- Pallets are pushed against this part to locate them beside a robot base.
- Pallet: 150 mm high, its 1000 mm edge touching. That edge starts level with the part's inner end, give or take a few millimetres.
- The inner end joins a flat mounting plate on the base. The plate reaches from 15 to 165 mm above the floor, on which the pallet stands.
- Shove: 1,000 N rearward, 740 mm from that end.
- Behind the contact face there are 53 mm before the end of the base.
- A photoelectric sensor looks forward at the pallet, 80 mm from the inner end. Its body is 36 mm high, 22 mm wide and 20 mm deep, with a 9 mm nose and two M3 threads 25 mm apart, one above the other. It must be shielded from knocks.
- Indoor floor with truck traffic; 240 a year.

Moment sets the section: 1,000 N × 740 mm = 740 N m. A steel channel of 150 × 48 × 6 mm, with its back to the pallet, has a section modulus of about 7,200 mm³ in that direction. The stress is 102 MPa, well under S235's yield of 235.

The 150 mm back reaches from 15 to 165 mm above the floor, like the mounting plate, so the pallet's deck and runners both meet it. The flanges point rearward and stay inside the 53 mm. They also shelter the sensor, which reaches 26 mm behind the face.

The sensor looks through a 10 mm hole, and its two screws are countersunk so that no head catches a pallet. The back lies close to the neutral axis, at about 30 MPa here, so these holes cost little strength. Two more 10 mm holes lie at 270 and 690 mm.

At 750 mm long, the rail guides three quarters of the pallet's edge. No stock channel measures 150 × 48 × 6 mm, so it is bent from 6 mm plate and drilled. The corners are drawn sharp; bent to a 6 mm inside radius, they take about 1% off the section modulus.

CAD program (FreeCAD, mm):

```python
"""Stop rail. Channel that the pallet is pushed against; its back lies at y = 0. It is drawn on end: z = 0 is the inner end, and x is the height in use."""

import FreeCAD as App
import Part
from FreeCAD import Vector

CLEAR = {2.5: 2.9, 3: 3.4, 4: 4.5, 5: 5.5, 6: 6.6, 8: 9, 10: 11, 12: 13.5}  # ISO 273 medium
SUNK_HEAD = 2.24  # ISO 10642 head over thread diameter
STOP_RAIL = (150, 48, 6)
STOP_L = 750
STOP_HOLES = (270, 690)
SENSOR_AT = 80
SENSOR_SCREWS = 25


def both_sides(half):
    return half + [(-x, y) for x, y in half[::-1]]


def bored(d, depth):
    """A hole that runs down from z = 0."""
    return Part.makeCylinder(d / 2, depth, Vector(0, 0, -depth))


def sunk(m, depth):
    """A clearance hole with a 90 degree countersink for ISO 10642."""
    top = SUNK_HEAD * m
    z = (CLEAR[m] - top) / 2
    hole = Part.makeCylinder(CLEAR[m] / 2, depth + z, Vector(0, 0, -depth))
    head = Part.makeCone(CLEAR[m] / 2, top / 2 + 1, 1 - z, Vector(0, 0, z))
    return hole.fuse(head)


STOP_FACE = App.Placement(Vector(0, 0, 0), App.Rotation(Vector(0, 0, 1), Vector(-1, 0, 0), Vector(0, -1, 0), "ZXY"))
SENSOR_HOLES = [(SENSOR_AT, side * SENSOR_SCREWS / 2) for side in (-1, 1)]

w, h, t = STOP_RAIL
points = [Vector(x, y, 0) for x, y in both_sides([(w / 2, 0), (w / 2, h), (w / 2 - t, h), (w / 2 - t, t)])]
rail = Part.Face(Part.makePolygon(points + points[:1])).extrude(Vector(0, 0, STOP_L))

holes = [bored(10, t).translated(Vector(z, 0, 0)) for z in (SENSOR_AT, *STOP_HOLES)]
holes += [sunk(3, t).translated(Vector(x, y, 0)) for x, y in SENSOR_HOLES]
for hole in holes:
    rail = rail.cut(hole.transformed(STOP_FACE.toMatrix()))

result = rail
Part.show(result)
```
